An ultrasonic module looks out of the belly of our robot through two round openings, one above the other. The belly is curved and the module's board is flat, so we need a seat between them.

Measure from the outer skin, midway between the openings. The wall is ABS, 3.2 mm thick, 208.2 mm in radius there, and widens upward by 1.5 degrees. The openings are 16.5 mm across, 26 mm apart. The module has two cans, 16 mm across, at the same pitch, standing 12 mm off the front of its 20 x 45 mm board. Their ends should finish flush with the skin. The board is 1.6 mm thick, with holes for 2.2 mm tapping screws at 8 mm right and 20.5 mm up, and at 8 mm left and 20.5 mm down, seen from the front.

The module weighs 8 g. No screw may show outside. There's plenty of room inside. 120 a year.

To bring 12 mm cans flush with the skin, the board's face has to lie 12 mm behind it. After the 3.2 mm wall and a glue line, that leaves a block about 9 mm thick: flat behind, and in front curved and tapered like the wall. Nylon powder printing makes that face without a mould.

The block is bonded to the inside of the wall, so nothing shows. It is 30 x 56 mm, larger than the board all round, and keeps about 12 cm² of glue area, ample for 8 g.

Two 16.5 mm bores continue the wall's openings, with 0.25 mm round each can. They leave 9.5 mm of material between them. The screws get 1.7 mm pilot holes. A 2.2 x 6.5 screw goes about 5 mm into the block, which is at least 8 mm thick there, so its tip never reaches the wall.

CAD program (build123d, mm):

```python
"""Sonar holder, drawn in its place in the robot, which faces -y.

The origin is on the belly's axis at floor level, z up; the point on the skin midway between the openings is (0, -208.2, 333).
"""

from functools import cache
from build123d import *

SIDES = (1, -1)  # upper can, lower can
PILOT = {2.2: 1.7, 2.9: 2.3}  # pilot holes for tapping screws
BOND = 0.1  # glue line
SHELL = 3.2
SKIRT_Z1 = 248
TORSO_R0 = 206
TORSO_R1 = 213
TORSO_EDGE = 7
SEAM_Z = 520
SONAR_Z = 333
SONAR_PITCH = 26
SONAR_LONG = 12
SONAR_HOLE = 16.5
SONAR_HOLDER, SONAR_SCREWS = (30, 56), [(8, 20.5), (-8, -20.5)]
AHEAD = (0, -1, 0)
CUT = Mode.SUBTRACT


def holes(points, d):
    with Locations(*points):
        Circle(d / 2, mode=CUT)


def belly_radius(z):
    return TORSO_R0 + (TORSO_R1 - TORSO_R0) * (z - SKIRT_Z1) / (SEAM_Z - SKIRT_Z1)


@cache
def belly_body(inset, top=SEAM_Z):
    floor = SKIRT_Z1 + inset
    with BuildPart() as body:
        with BuildSketch(Plane.XZ) as section:
            Polygon((0, floor), (belly_radius(floor) - inset, floor), (belly_radius(top) - inset, top), (0, top), align=None)
            fillet(section.vertices().group_by(Axis.Y)[0].sort_by(Axis.X)[-1], TORSO_EDGE - inset)
        revolve(axis=Axis.Z)
    return body.part


SONAR_PLANE = Plane((0, SONAR_LONG - round(belly_radius(SONAR_Z)), SONAR_Z), (1, 0, 0), AHEAD)  # the face of its board
SONAR_CANS = [(0, s * SONAR_PITCH / 2) for s in SIDES]


def holder(plane, size, bores, bore_d, screws, screw_d):
    """A block that is bonded inside the lower torso and gives a part a flat seat"""
    with BuildPart() as body:
        with BuildSketch(plane):
            RectangleRounded(*size, 4)
            holes(bores, bore_d)
            holes(screws, PILOT[screw_d])
        extrude(amount=30)
        add(belly_body(SHELL + BOND), mode=Mode.INTERSECT)
    return body.part


@cache
def make_sonar_holder():
    return holder(SONAR_PLANE, SONAR_HOLDER, SONAR_CANS, SONAR_HOLE, SONAR_SCREWS, 2.2)


result = make_sonar_holder()
```
